A drilling head rolls by hand along 786 mm of a ground iron track 28 mm wide, on two rollers of 44 mm diameter, and at each end of the head this part must sweep chips and iron dust off the track before they reach the roller, and leave a film of oil behind. It lies between the head's flat end face and a steel cover plate that is 28 mm wide and reaches from 1 to 58 mm above the track; the end face has a roller opening 14 mm wide that ends 48 mm above the track, and the roller starts 6 mm inside it. With two on each machine, 600 are needed a year, and they must stand oil and water-based coolant.

Wiping and oiling together call for a material that is soft and holds oil, so I use felt. It is cut by laser from 3 mm sheet.

The felt is 28 mm wide, like the track, so no strip is left unswept. Its lower edge is drawn 0.3 mm below the track's surface: fitted, it is pressed on by that much, and keeps touching as it wears. Only 1.3 mm stands out below the cover plate, so the edge cannot fold over when the head changes direction.

Upward it runs to 58 mm, the full height of the cover plate, and so closes the roller's opening against dust as well. Two 4.5 mm holes for M4 screws lie 52 mm above the track, over the top of that opening, where there is iron for the threads. The shape is symmetrical, and one felt fits both ends of the head.

The part in CadQuery (millimetres):

```python
"""Track felt. It wipes and oils the track ahead of each roller."""

import cadquery as cq

CLEAR = {3: 3.4, 4: 4.5, 5: 5.5, 6: 6.6, 8: 9, 10: 11, 12: 13.5, 16: 17.5, 20: 22, 24: 25}
TRACK_W = 28
TRACK_FELT, ROLLER_COVER_H = 3, 58
ROLLER_COVER_SCREW = 4
ROLLER_COVER_SCREWS = [(x, 52) for x in (-8, 8)]

result = (
    cq.Workplane("XY", origin=(0, -0.3, 0))
    .box(TRACK_W, ROLLER_COVER_H + 0.3, TRACK_FELT, centered=(True, False, False))
    .edges("|Z")
    .fillet(0.5)
    .faces(">Z")
    .workplane(origin=(0, 0, TRACK_FELT))
    .pushPoints(ROLLER_COVER_SCREWS)
    .hole(CLEAR[ROLLER_COVER_SCREW])
)
```
